Inside a fan's plastic hub, a ring magnet turns round the stator. Design the part that holds the magnet and carries its flux from pole to pole.

Zero is the hub's inner floor. The hub's bore is 36.92 mm there and widens by 0.6° a side; its rim is at 16.7. Three plastic studs, 2.25 mm across, stand on the floor at 11 mm radius, 120° apart; their ends are melted over to 4.5 mm heads. A 7 mm boss rises in the centre. The magnet is 35.4 mm outside, 32 mm inside and 11.5 mm high, and is glued in. The stator begins at 2.7 and reaches 13.8 mm radius at that end.

Each pole sends about 16 µWb to either side. Speed 1,500 rpm, damp room air, 200,000 a year.

Flux and volume together call for a drawn cup of mild steel, DC01, zinc plated against the damp. With a 0.8 mm wall, 16 µWb over 0.8 x 11.5 mm gives about 1.7 T, which is as high as I want to go in this steel.

The cup is 37 mm across and 15.2 mm high. Its blank is about 60 mm, a draw ratio of 1.6, so one stroke forms it. The inner corner has a radius of 2.4 mm, three thicknesses, which the steel follows without tearing. The magnet sits just above that radius, from 3.2 to 14.7 mm.

The wall widens by 0.6° a side, like the hub's bore, so the 0.08 mm press acts over the height and centres the cup. The three 2.5 mm holes are therefore loose on the studs by 0.12 mm a side and don't fight the press. They and the 14 mm centre hole are pierced after drawing, so the draw can't distort them.

The part in OpenSCAD (millimetres):

```openscad
// Yoke. A drawn steel cup that closes the magnet's flux

$fn = 96;

LEAST_DRAFT = 0.6;

eps = 0.01;

function polar(r, angle) = [r * cos(angle), r * sin(angle)];

YOKE_D = 37;
YOKE_T = 0.8;
YOKE_H = 15.2;
YOKE_R = 2.4;
YOKE_HOLE = 14;
STUD_HOLE = 2.5;
STUD_R = 11;
STUDS = [for (a = [0, 120, 240]) polar(STUD_R, a)];

function draft(height) = height * tan(LEAST_DRAFT);

function arc(centre, r, start, end, steps = 24) =
    [for (i = [0 : steps]) centre + polar(r, start + (end - start) * i / steps)];

module yoke() {
    bend_r = YOKE_R + YOKE_T;
    // The inner and outer bends share one centre
    bend = [YOKE_D / 2 + draft(bend_r) - bend_r / cos(LEAST_DRAFT), bend_r];
    rim = YOKE_D / 2 + draft(YOKE_H);

    rotate_extrude($fn = 192)
        polygon(concat(
            [[0, 0]],
            arc(bend, bend_r, -90, -LEAST_DRAFT),
            [[rim, YOKE_H], [rim - YOKE_T / cos(LEAST_DRAFT), YOKE_H]],
            arc(bend, YOKE_R, -LEAST_DRAFT, -90),
            [[0, YOKE_T]]
        ));
}

module holes() {
    translate([0, 0, -eps])
        linear_extrude(YOKE_H) {
            circle(d = YOKE_HOLE);
            for (p = STUDS)
                translate(p)
                    circle(d = STUD_HOLE);
        }
}

difference() {
    yoke();
    holes();
}
```
